Inside a robot vacuum cleaner's bin, this part closes the front of the fan's case and is also the back wall of the dirt chamber, against 600 Pa; 60,000 a year. In mm from the fan's axis, with depths forward from the motor's face, the chamber's walls stand at ±58, its floor at −26.6 with 1 mm corner radii, and the lid's soft gasket comes down to +26.7; ribs on the side walls leave a groove from depth 18 to 24.8, open at the top. Walls and ribs have 0.6° of draft, so chamber and groove have these sizes at the floor and widen by about 0.6 on each side up to the lid. The case's open face is at depth 18, with screw bosses at (−30.7, 19.2), (37.6, 16) and the two points opposite, the impeller's neck, 26 across, turns in the opening up to depth 19, and a foam band 3 thick and 4 wide has to be squeezed by about 1 against floor and walls.

The plate has to drop into the groove with the fan attached, so it is 115.6 mm wide, 0.2 mm clear of each wall at the floor and 0.8 mm at the top, and its lower corners are rounded to 1.3 mm. Its top edge stands at +27.5 and presses 0.8 mm into the lid's gasket. The pressure pushes with only 116 × 54 mm × 600 Pa = 3.8 N, which 1.9 mm of moulded ABS takes easily.

A rim, 1.4 mm thick, runs round the chamber side and does two jobs. It reaches depth 24.7, so plate and rim fill the groove with 0.1 mm to spare at the floor and about 1.2 mm near the top. It also carries the foam band about 2 mm from the walls, which gives the squeeze.

The 27 mm opening leaves 0.5 mm round the impeller's neck, to keep leakage back into the eye small. Its front edge is chamfered to lead the air in. Four 2.5 mm holes match the case's bosses.

CAD program (FreeCAD, mm):

```python
"""Fan plate. The fan's front half and the dirt chamber's back wall in one; its rim carries a foam seal."""

import math
import FreeCAD as App
import Part
from FreeCAD import Vector

WALL = 2.2
DEEP_DRAFT = 0.6
COVE = WALL / 2
CLEAR = {2: 2.2, 2.2: 2.5, 2.5: 2.8, 2.6: 3.0, 3: 3.3}
FLOOR = 10
BIN_WALL = 2.4
BIN_INSIDE = FLOOR + BIN_WALL
CHAMBER_RIM = 66.5
CHAMBER_X, FILTER_Y, FAN_PLATE_Y = 58, (59, 69), (76, 78)
FAN_Y = 96
FAN_Z = 39
EYE_R = 12
SCROLL_DEPTH, VOLUTE_LUGS = FAN_Y - FAN_PLATE_Y[1], [(-30.7, 19.2), (37.6, 16)]  # screw


def tan(angle):
    return math.tan(math.radians(angle))


def flipped(plan):
    return [(-x, *rest) for x, *rest in reversed(plan)]


def whole(half):
    return [*half, *flipped(half)]


def grown(plan, by):
    """The counterclockwise plan (x, y, corner radius) with its sides moved outward by that much."""
    points, out = [Vector(x, y, 0) for x, y, _ in plan], []
    for k, here in enumerate(points):
        a = (here - points[k - 1]).normalize()
        b = (points[(k + 1) % len(points)] - here).normalize()
        spot = here + Vector(a.y + b.y, -a.x - b.x, 0) * (by / (1 + a.dot(b)))
        out.append((spot.x, spot.y, max(plan[k][2] + by, 0.1)))
    return out


def sketch(plan, z):
    """The plan's outline at that height, with its corners rounded."""
    points, corners, edges = [Vector(x, y, z) for x, y, _ in plan], [], []
    for k, here in enumerate(points):
        r = plan[k][2]
        a = (points[k - 1] - here).normalize()
        b = (points[(k + 1) % len(points)] - here).normalize()
        half = a.getAngle(b) / 2
        middle = (a + b).normalize()
        corners.append((here + a * (r / math.tan(half)), here + middle * (r / math.sin(half) - r), here + b * (r / math.tan(half))))
    for corner, following in zip(corners, [*corners[1:], corners[0]]):
        edges.append(Part.Arc(*corner).toShape())
        edges.append(Part.makeLine(corner[-1], following[0]))
    return Part.Wire(edges)


def draw(plan, z0, z1, grow=0):
    """Lofts a plan from z0 to z1, narrowing by the draft on the way; it has its own size at z0."""
    narrowing = tan(DEEP_DRAFT) * abs(z1 - z0)
    return Part.makeLoft([sketch(grown(plan, grow), z0), sketch(grown(plan, grow - narrowing), z1)], True, True)


def bin_lean(z):
    """How far the faces of the chamber's side walls have leaned outward at that height above the ground."""
    return tan(DEEP_DRAFT) * (z - BIN_INSIDE)


BULKHEAD = whole([(CHAMBER_X - 0.2, BIN_INSIDE - FAN_Z, COVE + 0.2), (CHAMBER_X - 0.2, CHAMBER_RIM - FAN_Z, 0.5)])
SEAL_T = 3
SQUEEZE = 0.95
FILTER_SEAL = whole([(CHAMBER_X + SQUEEZE, BIN_INSIDE - SQUEEZE - FAN_Z, 2), (CHAMBER_X + SQUEEZE + bin_lean(CHAMBER_RIM), CHAMBER_RIM - FAN_Z, 1)])
FILTER_PLAN = [(x, y, 1) for x, y, _ in grown(FILTER_SEAL, -SEAL_T)]
SCROLL_LUGS = [*VOLUTE_LUGS, *[(-x, -y) for x, y in VOLUTE_LUGS]]

top = FAN_Y - FAN_PLATE_Y[0] - 0.1
plate = Part.Face(sketch(BULKHEAD, SCROLL_DEPTH)).extrude(Vector(0, 0, top - SCROLL_DEPTH))
rim = FAN_Y - FILTER_Y[1] - WALL - 0.1
plate = plate.fuse(draw(FILTER_PLAN, top, rim)).removeSplitter()
plate = plate.cut(draw(FILTER_PLAN, rim, top, grow=-1.4))

r = EYE_R + 1.5
plate = plate.cut(Part.makeCylinder(r, top - SCROLL_DEPTH, Vector(0, 0, SCROLL_DEPTH)))
plate = plate.cut(Part.makeCone(r, r + 1, 0.8, Vector(0, 0, top - 0.8)))
for x, y in SCROLL_LUGS:
    plate = plate.cut(Part.makeCylinder(CLEAR[2.2] / 2, top, Vector(x, y, 0)))

result = plate.removeSplitter()
Part.show(result)
```
